Between the lock nut and the soft body of a food gripper sits a cover. It must clamp the body's lip, close the gap around it and shed wash water.

Datum: the stem's shoulder, a flat ring from 25 to 29.4 mm diameter, on which the cover stops; up is positive. The stem continues upward at 25 mm. The lip rests on a flange at −2.6 and is 3.2 mm thick when free. Outside it, the body's soft shoulder falls from 33 mm diameter at +0.6 to 45.6 mm at −2.7.

The nut presses down through a spigot 28.6 mm across and 0.8 mm high, ending at +1.45. Around the spigot lies a 28 × 1 O-ring, under a 32.7 mm foot. The nut may push with 3,500 N. Hot caustic jets strike from above and the side. Make 3,000 a year.

The stop and the nut's spigot face each other, so the cover needs only a 1.45 mm plate between them: 3,500 N passes straight through in compression. That plate also presses the lip down to 2.6 mm, a 19% squeeze.

I turn it from 316 bar, dished from below and pocketed from above. The 25.1 mm bore centres it on the stem.

The hollow cone rises at 41°, while the rubber shoulder slopes at 28°, so the rim touches first. The rim reaches down to −3.6, about 1.3 mm below where the free rubber would lie, and presses on it all round. Its edges are rounded by 0.4 mm outside and 0.2 mm inside, to spare the rubber.

The pocket is 31.4 mm across, which leaves 1.4 mm beside the spigot for the 1 mm ring. Outside, a 43° cone runs from the rounded top edge to the 45 mm rim, so water drains off.

The part in build123d (millimetres):

```python
"""Cover. Conical cover: presses the lip onto the stem's flange, seals on the cup with its rim, and sheds the wash water.

Here z is measured up from the gripper's fingertips; the brief's datum, the stem's shoulder, lies at SHOULDER_Z = 64.3.
"""

from build123d import *

RIM_Z = 63.8
LIP_T = 3.2
LIP_Z = RIM_Z - LIP_T
LIP_LIFT = 1.1  # ungreased, the rim then seals with about 30 N, and stays shut under the payload and at 20 kPa of blow-off
LIP_SQUEEZE = 0.6  # 19 % of the lip, between flange and cover
FLANGE_TOP_Z = LIP_Z + LIP_LIFT
SHOULDER_Z = FLANGE_TOP_Z + LIP_T - LIP_SQUEEZE
THIN_GLAND_DEPTH = 0.8
NUT_BASE_Z = 66.55
SPIGOT_Z = NUT_BASE_Z - THIN_GLAND_DEPTH
COVER_D, COVER_RIM_Z, COVER_RIM_H, COVER_RIM_R = 45, 60.7, 1, 0.4
COVER_TOP_D, COVER_TOP_Z, COVER_TOP_R = 34.6, 66.5, 1.5
DISH_D, DISH_TOP_D, DISH_R = 44, 35.6, 1  # the hollow cone is steeper than the cup's shoulder, so its rim bears first
COVER_BORE_D, POCKET_D = 25.1, 31.4  # its pilot on the stem, and the pocket for the nut's spigot and ring
BREAK = 0.3  # edges of the steel pieces


def corner(sketch, point):
    """The vertex of a sketch that lies nearest to a point."""
    return sketch.vertices().sort_by_distance((*point, 0))[0]


with BuildPart() as part:
    with BuildSketch(Plane.XZ) as section:
        Polygon(
            (COVER_BORE_D / 2, SHOULDER_Z),
            (DISH_TOP_D / 2, SHOULDER_Z),
            (DISH_D / 2, COVER_RIM_Z),
            (COVER_D / 2, COVER_RIM_Z),
            (COVER_D / 2, COVER_RIM_Z + COVER_RIM_H),
            (COVER_TOP_D / 2, COVER_TOP_Z),
            (POCKET_D / 2, COVER_TOP_Z),
            (POCKET_D / 2, SPIGOT_Z),
            (COVER_BORE_D / 2, SPIGOT_Z),
            align=None,
        )
        fillet([corner(section, (COVER_D / 2, z)) for z in (COVER_RIM_Z, COVER_RIM_Z + COVER_RIM_H)], COVER_RIM_R)
        fillet(corner(section, (DISH_D / 2, COVER_RIM_Z)), COVER_RIM_R / 2)
        fillet(corner(section, (DISH_TOP_D / 2, SHOULDER_Z)), DISH_R)
        fillet(corner(section, (COVER_TOP_D / 2, COVER_TOP_Z)), COVER_TOP_R)
        chamfer(corner(section, (COVER_BORE_D / 2, SHOULDER_Z)), BREAK)
    revolve(axis=Axis.Z)

result = part.part
```
